At one place on a gripper's body there is no room on top of the rim, so this clamp has to hang from below it. Coordinates: y inward from the clamp's mounting face, z up from the rim's top.

The rim's underside is at z −9 and is flat to y 25. Two M5 screws come down through it at (x, y) = (±19, 15), with 8.5 mm of thread below the rim, and it has slip holes for 4 mm dowels at (±9, 15). The clamp's flange, 44 × 5 mm with its back at y 0, is held by M5 screws at x ±16, z −22 and −60, and slides in height. Underneath, a 4.5 mm plastic pad needs a flat at z −72 and M4 threads at (±20, 16). The clamp's tip, 9.6 mm wide, passes through the foot and can reach y 10 at z −72.

The clamp pulls with 247 N. Six pieces a year.

Everything bolts to three faces: top, front and foot. A C-shaped section gives all three, so I mill one block of 6061-T6, 54 mm wide, and anodise it.

The top flange is 9 mm thick, enough for the 8.5 mm of M5 thread that comes through the rim. Its dowel holes are blind, 6 mm deep and 0.02 mm under size: the dowels are pressed in here and slip into the rim. The foot is 8 mm thick and carries the pad. Both flanges run back to y 24, and between them the block is cut away to a 9 mm web.

In front, a channel 44.2 mm wide and 5 mm deep guides the clamp's flange. An 18 mm slot through the web lets the tip in. Behind it, a relief 11 mm wide goes 4 mm up into the foot as far as y 14.5, so the tip passes at every height setting.

The part in build123d (millimetres):

```python
"""Channel block."""

from build123d import *

M4 = 4
M5 = 5
DOWEL = 4
DOWEL_DEPTH = 6
PRESS = 0.02
FORK_LEAD = 0.5
FLANGE_W = 44
FLANGE_T = 5
FLANGE_FOOT = -72
FLANGE_X = 16
FLANGE_SCREWS_Z = (-22, -60)
FLANGE_MIDDLE = sum(FLANGE_SCREWS_Z) / 2
BRACKET_W = 54
LEG_T = 9
CHANNEL_PLAY = 0.2
LEG_GAP, LEG_GAP_Z = 18, -29  # the web is slotted behind the clamp's flange, for the clamp's tip and to save weight
RIM_T = 9
ANVIL_Z = -76.5
RELIEF_W, RELIEF_Y, RELIEF_TOP, RELIEF_CORNER = 11, 14.5, -68, 2.5  # with nothing to grip, the clamp's tip runs on through the pad into this relief in the foot
BLOCK_DEPTH, BLOCK_FOOT = 24, 8
BLOCK_SCREWS = [(-19, 15), (19, 15)]
BLOCK_DOWELS = [(-9, 15), (9, 15)]
TOE_SCREWS = [(-20, 16), (20, 16)]


def near(items, *points):
    """The vertices or edges that lie nearest to the points."""
    return [items.sort_by_distance(point)[0] for point in points]


FLANGE_SCREWS = [Plane.XZ * Pos(x, z) for x in (-FLANGE_X, FLANGE_X) for z in FLANGE_SCREWS_Z]
CHANNEL_W = FLANGE_W + CHANNEL_PLAY


def channel(*profile):
    """A bar of that side profile, with the channel and threads for the clamp's flange."""
    with BuildPart() as bar:
        with BuildSketch(Plane.YZ):
            Polygon(*profile, align=None)
        extrude(amount=BRACKET_W / 2, both=True)
        Box(CHANNEL_W, FLANGE_T, -2 * FLANGE_FOOT, align=(Align.CENTER, Align.MAX, Align.CENTER), mode=Mode.SUBTRACT)
        chamfer(near(bar.edges(), *[(x * CHANNEL_W / 2, -FLANGE_T, FLANGE_MIDDLE) for x in (-1, 1)]), FORK_LEAD)
        with BuildSketch(Plane.XZ):
            SlotCenterPoint((0, FLANGE_FOOT), (0, LEG_GAP_Z), LEG_GAP)
        extrude(amount=-LEG_T, mode=Mode.SUBTRACT)
        with Locations(*FLANGE_SCREWS):
            Hole(M5 / 2)
    return bar.part


def relief(top):
    """The room for the clamp's tip, from the underside of the plastic pad up to that height."""
    with BuildPart(mode=Mode.PRIVATE) as room:
        with BuildSketch(Plane.XY.offset(ANVIL_Z)):
            RectangleRounded(RELIEF_W, 2 * RELIEF_Y, RELIEF_CORNER)
        extrude(amount=top - ANVIL_Z)
    return room.part


head, foot = -RIM_T - LEG_T, FLANGE_FOOT + BLOCK_FOOT
with BuildPart() as block:  # under the rear rim
    add(channel((-FLANGE_T, FLANGE_FOOT), (BLOCK_DEPTH, FLANGE_FOOT), (BLOCK_DEPTH, foot), (LEG_T, foot), (LEG_T, head), (BLOCK_DEPTH, head), (BLOCK_DEPTH, -RIM_T), (-FLANGE_T, -RIM_T)))
    add(relief(RELIEF_TOP), mode=Mode.SUBTRACT)
    with Locations((0, 0, -RIM_T)):
        with Locations(*BLOCK_SCREWS):
            Hole(M5 / 2, LEG_T)
        with Locations(*BLOCK_DOWELS):
            Hole((DOWEL - PRESS) / 2, DOWEL_DEPTH)
    with Locations(*[(x, y, FLANGE_FOOT) for x, y in TOE_SCREWS]):
        Hole(M4 / 2, LEG_T)

result = block.part
```
